For some readings from above, users want a 96-well plate to sit closer to the upper read head. Design a loose piece to go under it, fitted by hand.

It lies in a pocket of 128.4 x 86.2 mm, 6 mm deep with a 0.8 mm chamfer at the top. The pocket's floor is open over the middle 116 x 76 mm. The plate's base is 127.76 x 85.48 mm, the plate is 14.35 mm high and weighs up to 3 N full. Its wells cover 105.5 x 69.5 mm in the middle and must stay open to light from below.

A sprung pusher, 5.5 mm high with a 45 degree nose, presses on the plate's front left corner. Pusher and walls must still hold the plate. The upper head passes 23 mm above the pocket's floor. At the end of their stroke the pipettor's tips stand 4 mm above that floor, 0.5 mm above the floor of a well.

Dark chamber, up to 40 °C. 150 a year.

The adapter raises the plate without losing the pocket's hold on it. It is 4 mm high: 1.2 mm of upright pocket wall still holds the plate's base, and the pusher still meets the plate over 1.5 mm. The plate's top then stands at 18.35 mm, 4.65 mm below the read head. A plate over 19 mm high would touch it.

The pipettor's full stroke doesn't clear the raised plate. The floors of the wells rise from 3.5 to 7.5 mm, and the tips would strike them 3.5 mm before the stroke's end. With the adapter in, the lift must stop 4 mm higher, which keeps the gap of 0.5 mm. The designer of the reader's control is asked for this setting. Nothing in the reader senses the adapter, so the user has to choose the setting when fitting it. Until the control has it, a plate on the adapter may be read but not pipetted.

The outline is that of a plate base, 127.76 x 85.48 mm, so it drops into the same pocket. The front left corner is cut off by 12 x 12 mm. With a full corner the pusher would press on the adapter as well, and the plate could stay loose.

Inside it is open, leaving a frame 5.5 mm wide that carries the plate's edge. The opening of 116.8 x 74.5 mm clears all the wells.

It is milled from aluminium, which keeps so thin a frame flat, and anodised black against stray light.

CAD program (OpenSCAD, mm):

```openscad
// Plate adapter. SBS plate outline, cut off at the pusher's corner; it raises a plate for reading from above.

$fn = 96;

PLATE_L = 127.76;
PLATE_W = 85.48;
PLATE_R = 3.2;
ADAPTER_H = 4;  // with the adapter in, the pipettor's lift must stop this much higher

x = PLATE_L / 2;
y = PLATE_W / 2;
cut = 12;
cut_r = 2;
wall = 5.5;
inner_r = 3.5;
eps = 0.01;

// Rectangle of half sizes x, y with corner radius r; its low left corner is cut off at 45 degrees.
module outline(x, y, r, cut, cut_r) {
    t = cut_r * tan(22.5);  // from a corner of the cut to where its arc begins
    hull() {
        translate([-x + cut_r, cut - y + t]) circle(cut_r);
        translate([cut - x + t, -y + cut_r]) circle(cut_r);
        translate([x - r, -y + r]) circle(r);
        translate([x - r, y - r]) circle(r);
        translate([-x + r, y - r]) circle(r);
    }
}

difference() {
    linear_extrude(ADAPTER_H)
        outline(x, y, PLATE_R, cut, cut_r);
    translate([0, 0, -eps])
        linear_extrude(ADAPTER_H + 2 * eps)
            outline(x - wall, y - wall, inner_r, cut - 3, inner_r);
}
```
